- Fore body of an oil-filled thruster pod: holds the shaft's front bearing, the wiring and the pod's mounting.
- Datum: fore end of the motor tube, on the pod's axis; forward is plus.
- Tube: 96 mm outside, bore 80, widened to 81.6 for 12.5 mm; four radial M5 screws at −8.
- Bearing 6000 (26 × 8 mm) at −23 to −15, tight in this part.
- Arm flange, 70 mm along the axis by 54, seated 42 mm from the axis at +97: four M6 at 54 × 30, with a 3/4-16 connector inside.
- Nose cap at +137: four M5 on a 78 mm circle. It clamps a diaphragm bead, 65 mm across and 2.6 thick, to 2 mm. The 56 mm diaphragm sweeps back to +115.
- M6 oil filler below, M6 bleed on top; a zinc on M5.
- Loads: 150 N of thrust; a 13 kg pod, doubled in a lift.
- Sea water outside. Two a year, for either side.

Oil inside balances the sea, so walls are set by threads, not pressure. I turn the body from 6061-T6 bar, 96 mm across, and mill a flat at 42 mm for the arm. Over the 56 mm chamber this leaves 14 mm for the connector's thread.

The spigot goes 24 mm into the tube. Its O-ring groove leaves 2 mm for a 2.5 mm cord, a 20% squeeze. The screws sit in a wider step outside the seal, where the tube's mouth is wider too, so the ring passes their holes on its way in without touching them.

The bearing seat is 25.99 mm, for a light press, and 9 mm deep, so the bearing goes home against its shoulder.

Trapped air would spoil the oil fill. Two 7 mm galleries at 33 mm radius lead it from the motor to M6 ports. These lie opposite each other, so the same head fits either side with one port always on top. A 10 mm hole passes the motor's leads. It is hard anodised and painted, with fits and threads masked.

CAD program (build123d, mm):

```python
"""Pod head. Front bearing, wiring chamber and the seat of the compensator. It has an oil port above and one below, so that it serves either side.
z runs forward on the pod's axis, and the brief's datum, the fore end of the motor tube, is at z = 348. x points to the arm."""

from collections import namedtuple
from build123d import *

SIDES = (-1, 1)  # port, starboard
GIRDER_X = 425
GIRDER_T = 10
PORT_THREAD = 12.7
POWER_THREAD = 19.05
THRUSTER_X, THRUSTER_Y = 625, 205
POD_R = 48
POD_BORE_R = 40
POD_SPIGOT = 24
TUBE_Z, HEAD_END_Z, CHAMBER_Z, CHAMBER_R = (188, 348), 485, 392, 28
FRONT_BEARING_Z = TUBE_Z[1] - POD_SPIGOT
POD_GROOVE = 3.3
POD_STEP = 0.8
POD_STEP_Z = 12
RIM_Z = 481.5
POD_ANODE_Z, OIL_PORTS_Z, OIL_PORT_R, OIL_SPOT_FACE = 372, 395, 46, 14  # each pod is filled from below and bled on top
GALLERY_R = 33
GALLERY_D = 7
ARM_Y = 650
ARM_FLANGE_T = 6
POD_FLAT = 42
POD_FLANGE, POD_FLANGE_BOLTS = (70, 54), (54, 30)
ARM_Z, ARM_LENGTH = ARM_Y - THRUSTER_Y, THRUSTER_X - POD_FLAT - GIRDER_X - GIRDER_T
PITCH = {3: 0.5, 4: 0.7, 5: 0.8, 6: 1, 8: 1.25, 10: 1.5, 12: 1.5, PORT_THREAD: 1.27, 16: 2, POWER_THREAD: 1.5875}
GRIP = 0.005  # in radius: seats of pressed bearings are M7 and k5
SUNK = 0.3  # countersunk heads lie this far under the face
AHEAD = (0, 1, 0)
BASE = (Align.CENTER, Align.CENTER, Align.MIN)
FORWARD = Location(Plane((0, 0, 0), (-1, 0, 0), AHEAD))  # z forward, y up
FLIP = Rot(180, 0, 0)
Bore = namedtuple("Bore", "place d depth tap thread pitch sink reamed", defaults=(0, 0, 0, 0, False))


def spot(at, out):
    """A place on a face, with z pointing out of it."""
    return Location(Plane(at, z_dir=out))


def lift(z):
    return Pos(0, 0, z)


def circle(diameter, count, z, start=45):
    """Places on a bolt circle."""
    return [Rot(0, 0, start + 360 * k / count) * Pos(diameter / 2, 0, z) for k in range(count)]


def radial(radius, count, z, start=45):
    """Places round a cylinder, pointing outward."""
    return [place * Rot(0, 90, 0) for place in circle(2 * radius, count, z, start)]


def corners(width, height, z=0):
    return [Pos(i * width / 2, j * height / 2, z) for i in SIDES for j in SIDES]


def within(parents, places):
    return [parent * place for parent in parents for place in places]


def seen_from(parent, places):
    return [parent.inverse() * place for place in places]


def plain(places, d, depth, under=0, reamed=False):
    return [Bore(p * lift(-under), d, depth, reamed=reamed) for p in places]


def tapped(places, size, thread, under=0, pitch=None, through=0):
    """Tapped holes that start so far under the places; through: the wall that they pass."""
    pitch = pitch or PITCH[size]
    thread = thread or through + 2.5 * pitch
    steps = 20 if size - pitch <= 13 else 4  # stock drills to the millimetre
    return [Bore(p * lift(-under), round((size - pitch) * steps) / steps, max(thread + 2.5 * pitch, through + 1), size, thread, pitch) for p in places]


def drill(bores, lofted=False):
    """Cuts the holes, with their threads, countersinks and drill points, from the part being built. Lofted faces are cut with spline tools."""
    tools = []
    for b in bores:
        r = b.d / 2
        mouth = [(b.sink / 2 + 1, 1), (r, r - b.sink / 2)] if b.sink else [(b.tap / 2, 1), (b.tap / 2, -b.thread), (r, -b.thread)] if b.tap else [(r, 1)]
        section = Face(Wire.make_polygon([(x, 0, z) for x, z in [(0, 1), *mouth, (r, -b.depth), (0, -b.depth - 0.6 * r)]]))
        tools.append(Solid.revolve(section, 360, Axis.Z).moved(b.place))
    add([tool.transform_geometry(Matrix()) for tool in tools] if lofted else tools, mode=Mode.SUBTRACT)


def outline(points, plane=Plane.XZ):
    """A closed sketch through the points; a third number chamfers that corner, or rounds it if negative."""
    with BuildSketch() as sketch:
        Polygon(*[p[:2] for p in points], align=None)
        for x, y, size in (p for p in points if len(p) > 2):
            corner = sketch.vertices().sort_by_distance((x, y, 0))[0]
            chamfer(corner, size) if size > 0 else fillet(corner, -size)
    return plane * sketch.sketch


def groove(radius, floor, z, width):
    """The four corners of a groove, in rising z."""
    return [(radius, z), (floor, z), (floor, z + width), (radius, z + width)]


GIRDER_FACE = GIRDER_X + GIRDER_T
ABEAM = {side: Location(Plane((0, 0, 0), AHEAD, (side, 0, 0))) for side in SIDES}  # z outboard, x forward
PODS = [Pos(side * THRUSTER_X, THRUSTER_Y, 0) * FORWARD * Rot(0, 0, 90 - 90 * side) for side in SIDES]  # x inboard
ARMS = [Pos(side * GIRDER_FACE, ARM_Y, 0) * ABEAM[side] for side in SIDES]
POD_SCREWS = [place * FLIP for place in corners(*POD_FLANGE_BOLTS, ARM_LENGTH - ARM_FLANGE_T)]
TUBE_SCREWS = [radial(POD_R - SUNK, 4, z) for z in (TUBE_Z[0] + 8, TUBE_Z[1] - 8)]
NOSE_SCREWS = circle(78, 4, HEAD_END_Z + 9)
POD_PORT, POD_ANODE = (spot((POD_FLAT, 0, z), (1, 0, 0)) for z in (ARM_Z, POD_ANODE_Z))
OIL_PORTS = [spot((0, side * OIL_PORT_R, OIL_PORTS_Z), (0, side, 0)) for side in SIDES]
SPIGOT_R, POD_GROOVE_R = POD_BORE_R - 0.05, POD_BORE_R - 2
STEP_R = SPIGOT_R + POD_STEP
POD_GROOVES_Z = (TUBE_Z[0] + 16, TUBE_Z[1] - 16 - POD_GROOVE)
POD_FLAT_Z = (POD_ANODE_Z - 17, ARM_Z + POD_FLANGE[0] / 2 + 1)
HEAD_BORES = (tapped(TUBE_SCREWS[1], 5, 11, POD_R - SUNK - STEP_R) + tapped(NOSE_SCREWS, 5, 13, 9) + plain([Pos(22, 0, FRONT_BEARING_Z) * FLIP], 10, CHAMBER_Z - FRONT_BEARING_Z + 1)
              + tapped(seen_from(PODS[1], within(ARMS[1:], POD_SCREWS)), 6, 11.5, ARM_FLANGE_T) + tapped([POD_PORT], POWER_THREAD, 0, through=16)
              + plain([Pos(0, side * GALLERY_R, FRONT_BEARING_Z) * FLIP for side in SIDES], GALLERY_D, OIL_PORTS_Z - FRONT_BEARING_Z - 2)
              + tapped(OIL_PORTS, 6, 12, through=OIL_PORT_R - CHAMBER_R) + tapped([POD_ANODE], 5, 8))

with BuildPart() as part:
    revolve(outline([(13 - GRIP, FRONT_BEARING_Z, 0.5), (SPIGOT_R, FRONT_BEARING_Z, 1), *groove(SPIGOT_R, POD_GROOVE_R, POD_GROOVES_Z[1], POD_GROOVE),
                     (SPIGOT_R, TUBE_Z[1] - POD_STEP_Z), (STEP_R, TUBE_Z[1] - POD_STEP_Z), (STEP_R, TUBE_Z[1]), (POD_R, TUBE_Z[1]), (POD_R, HEAD_END_Z, 0.4),
                     (33, HEAD_END_Z, 0.5), (33, RIM_Z), (CHAMBER_R, RIM_Z), (CHAMBER_R, CHAMBER_Z), (10, CHAMBER_Z), (10, FRONT_BEARING_Z + 9), (13 - GRIP, FRONT_BEARING_Z + 9)]), Axis.Z)
    with Locations((POD_FLAT, 0, POD_FLAT_Z[0])):
        Box(POD_R, 2 * POD_R, POD_FLAT_Z[1] - POD_FLAT_Z[0], align=(Align.MIN, Align.CENTER, Align.MIN), mode=Mode.SUBTRACT)
    with Locations(OIL_PORTS):
        Cylinder(OIL_SPOT_FACE / 2, POD_R, align=BASE, mode=Mode.SUBTRACT)
    drill(HEAD_BORES)

result = part.part
```
